The petrol tank of a slope mower needs a neck for its bought cap. The cap has an M42 x 2 inside thread 11 mm deep, seals on the neck's end face and is 60 mm across.

Take the tank's top face, on the axis of its filler hole, as datum. The hole is 36.4 mm wide in 2 mm steel sheet. A removable cover begins 32 mm behind the axis and stands 4 mm above the datum; gloved fingers must get under the cap's rim above it. The end of the neck may stand up to 40 mm above the datum.

A petrol nozzle of about 21 mm has to enter with room for air to escape. The cap is tightened by hand, about 10 N m, and holds 0.15 bar. The joint to the tank must be fuel tight on steep slopes. Yearly need: 600.

A round part with a thread, 600 times a year, is lathe work. Thick tube of mild steel S235 saves boring out a bar, and it welds to the steel tank.

A 36 mm spigot, 2 mm long, drops into the hole and centres the neck. Above it the body is 44 mm across, which leaves a 4 mm shoulder on the sheet for a tight weld all round.

The neck is 32 mm high. The cap's rim then stands 32 − 11 = 21 mm above the tank and 17 mm above the cover, enough for fingers.

The thread is 12 mm long for the cap's 11. Below it a relief 4 mm wide and 39 mm across lets the tool run out, since the thread's core is about 39.5 mm.

The bore is 32 mm, so air gets out round a 21 mm nozzle. The end face keeps a land 3.5 mm wide for the seal, inside a 1.5 mm chamfer that starts the cap. The thread is masked when the tank is coated.

The part in CadQuery (millimetres):

```python
"""Filler neck."""

import cadquery as cq

SKIN = 2
NECK_SPIGOT = 36
NECK_THREAD = 42
NECK_THREAD_L = 12
NECK_H = 32


def section(corners):
    """The half section of a round piece, (radius, z), upright for revolve."""
    return cq.Workplane("XZ").polyline(corners).close()


bore, r, relief = NECK_SPIGOT / 2 - 2, NECK_THREAD / 2, NECK_H - NECK_THREAD_L
# M42 x 2, over a relief
neck = section([
    (bore, -SKIN), (NECK_SPIGOT / 2, -SKIN), (NECK_SPIGOT / 2, 0), (r + 1, 0),
    (r + 1, relief - 4), (r - 1.5, relief - 4), (r - 1.5, relief), (r, relief),
    (r, NECK_H - 1.5), (r - 1.5, NECK_H), (bore, NECK_H),
]).revolve(360, (0, 0, 0), (0, 1, 0))

result = neck
```
